Two hinges let the hood of a bench instrument swing back for service; this is the fixed half, and 2,000 are needed a year. It sits on the outside of a 1.5 mm steel rear wall that has one 4.5 mm hole for it. From that hole, the 3 mm hinge pin lies 11.2 mm higher and 5.2 mm behind the wall. The moving leaf is a fork, 12 mm wide with a 5.2 mm slot whose root is 5.5 mm from the pin. Its back face lies 4 mm behind the pin and leans 2° forward when the hood is shut. The block must stop the leaf after 100° and hold it there. The hood weighs about 10 N, shared by both hinges, and its centre of mass then lies about 100 mm behind the pin. Ethanol is used for wiping.

The open hood loads this small part hardest. Each hinge carries 5 N at 100 mm, and the leaf rests on the block's rear edge only 3.8 mm behind the pin: 5 x 100 / 3.8 = 130 N. I therefore mill it from 6061 aluminium and anodise it.

A 5 mm tongue fits the fork with 0.1 mm on each side. The pin pulls it upward; beside the 3.1 mm hole it has (9 - 3.1) x 5 = 29 mm², so the stress is about 4.5 MPa.

Shoulders on both sides of the tongue are the stop. At 100° the leaf's back face has turned to 8° below level, and at the rear edge it lies 4 / cos 8° + 3.8 x tan 8° = 4.6 mm under the pin, which sets their height.

One M4 thread runs through the 9 mm depth. The block reaches 5 mm below it, so the hood pulls the screw with about 5 x 105 / 5 = 105 N, which is little for M4.

The part in OpenSCAD (millimetres):

```openscad
// Hinge block.

$fn = 96;

REAR = 313;
DECK_Z = 77;
HOOD_X = [135, 313];
HOOD_DRAFT = 2;
HINGE_W = 12;
HINGE_T = 9;
TONGUE = 5;
SHOULDER = 8.4;
HINGE_PIN = [5, -7];
HINGE_SCREW_Z = 59;
eps = 0.01;

// The pin's place, in x and z, on the hood's drafted end
HINGE_AT = [
    HOOD_X[1] + HINGE_PIN[0] * cos(HOOD_DRAFT) - HINGE_PIN[1] * sin(HOOD_DRAFT),
    DECK_Z + HINGE_PIN[0] * sin(HOOD_DRAFT) + HINGE_PIN[1] * cos(HOOD_DRAFT)
];

top = HINGE_AT[1] - HINGE_SCREW_Z + 3.8;

module block(xs, ys, zs) {
    translate([xs[0], ys[0], zs[0]])
        cube([xs[1] - xs[0], ys[1] - ys[0], zs[1] - zs[0]]);
}

module knuckle() {
    difference() {
        union() {
            block([0, HINGE_T], [-HINGE_W / 2, HINGE_W / 2], [-5, top - SHOULDER]);
            block([0, HINGE_T], [-TONGUE / 2, TONGUE / 2], [0, top]);
        }

        // Pin hole across the tongue
        translate([HINGE_AT[0] - REAR, 0, HINGE_AT[1] - HINGE_SCREW_Z])
            rotate([90, 0, 0])
                cylinder(d = 3.1, h = TONGUE + 2 * eps, center = true);

        // Screw hole through the block
        translate([-eps, 0, 0])
            rotate([0, 90, 0])
                cylinder(d = 4, h = HINGE_T + 2 * eps);
    }
}

knuckle();
```
